Motors, belts and a junction box sit between the side walls of a router's head. They need a lid against wood dust that comes off for service. Number needed: 120 a year.

Datum: upper rear corner of the walls, middle between them; forward is positive.
- The walls are 12 mm thick with outer faces 240 mm apart, and 237 mm high at the rear. Their upper edges run 328 mm forward. Their upper rear corners are rounded to a radius of 4 mm; the datum is where the straight edges would meet.
- M5 holes are tapped in the middle of the walls' edges: on top at 38 and 228 mm, at the rear 202 mm down.
- Three leads rise through the top and loop to a slide that moves 200 mm up and down. Each has an M20 gland: one 188 mm forward and two 143 mm forward. The first is 80 mm to the near side, the others 40 and 80 mm.
- The leads tug on it; otherwise it carries nothing.

The open sides are the top and the rear, and they meet at one edge. One sheet with one bend closes both, with no seam at the corner where dust would settle in.

It is laser cut from 2 mm DC01 steel, folded once and powder coated. The top is 330 mm long and 240 mm wide, flush with the walls' outer faces and front ends. The rear flange is 239 mm high outside, which is the walls' 237 mm plus the sheet. The bend's inside radius of 2 mm clears the walls' rounded corners. Two millimetres is stiff enough for the tug of the leads and gives the gland nuts firm sheet to clamp.

Six M5 screws hold it, four on top and two at the rear, through 5.5 mm holes in line with the walls. The glands have 20.5 mm holes. They are at least 40 mm apart, which leaves room for a spanner on their 26 mm nuts.

The part in FreeCAD (millimetres):

```python
"""Head lid, built upside down: z = 0 is the top's outer face, 2 mm above the walls, and z runs down.

x = 0 lies 218 mm forward of the walls' rear edges, and the near side is +y.
Walls, screws and glands are first placed upright, with the walls' upper edges at z = 402 and the near side at -y; LID_PLACE turns them over.
"""

import math
import FreeCAD as App
import Part
from FreeCAD import Vector

COVER_T = 2
CARRIAGE_W = 216
WALL_T = 12
WALL_REAR = -218
WALL_Z = (165, 402)
LID_FRONT = 110
CLEARANCE = {3: 3.4, 4: 4.5, 5: 5.5, 6: 6.6, 8: 9, 10: 11}
EX, EY, EZ = Vector(1, 0, 0), Vector(0, 1, 0), Vector(0, 0, 1)


def about(size, middle=0):
    return middle - size / 2, middle + size / 2


def grid(xs, ys, zs):
    """Every point that the lists (or single numbers) give."""
    xs, ys, zs = (v if isinstance(v, (list, tuple)) else [v] for v in (xs, ys, zs))
    return [Vector(x, y, z) for x in xs for y in ys for z in zs]


def drill(mouths, way, d, depth, place):
    """Cutters for equal holes: their mouths and the way into the piece are turned over by the place."""
    way = place.Rotation.multVec(way)
    return [Part.makeCylinder(d / 2, depth, place.multVec(mouth), way) for mouth in mouths]


lid_top_screws = grid([-180, 10], about(CARRIAGE_W + WALL_T), WALL_Z[1] + COVER_T)
lid_rear_screws = grid(WALL_REAR - COVER_T, about(CARRIAGE_W + WALL_T), 200)
LID_GLANDS = [Vector(x, y, WALL_Z[1] + COVER_T) for x, y in ((-30, -80), (-75, -40), (-75, -80))]
LID_PLACE = App.Placement(Vector(0, 0, WALL_Z[1] + COVER_T), App.Rotation(EX, 180))

# Folded sheet: outside sizes of a base on z = 0, and the outside height of the rear flange. Bends have a radius of one thickness.
t = COVER_T
rear, front = WALL_REAR - COVER_T, LID_FRONT
y0, y1 = about(CARRIAGE_W + 2 * WALL_T)
height = WALL_Z[1] + COVER_T - WALL_Z[0]
x0 = rear + 2 * t  # the part of the base that stays flat starts here


def at(x, z):
    return Vector(x, y0, z)


def bend(r):
    """Middle of the bend's arc of radius r."""
    return at(x0 - r * math.sqrt(0.5), 2 * t - r * math.sqrt(0.5))


profile = Part.Wire([
    Part.LineSegment(at(front, 0), at(x0, 0)).toShape(),
    Part.Arc(at(x0, 0), bend(2 * t), at(rear, 2 * t)).toShape(),
    Part.LineSegment(at(rear, 2 * t), at(rear, height)).toShape(),
    Part.LineSegment(at(rear, height), at(rear + t, height)).toShape(),
    Part.LineSegment(at(rear + t, height), at(rear + t, 2 * t)).toShape(),
    Part.Arc(at(rear + t, 2 * t), bend(t), at(x0, t)).toShape(),
    Part.LineSegment(at(x0, t), at(front, t)).toShape(),
    Part.LineSegment(at(front, t), at(front, 0)).toShape(),
])
sheet = Part.Face(profile).extrude(EY * (y1 - y0))

holes = [
    *drill(lid_top_screws, -EZ, CLEARANCE[5], COVER_T, LID_PLACE.inverse()),
    *drill(lid_rear_screws, EX, CLEARANCE[5], COVER_T, LID_PLACE.inverse()),
    *drill(LID_GLANDS, -EZ, 20.5, COVER_T, LID_PLACE.inverse()),
]

result = sheet.cut(holes)
Part.show(result)
```
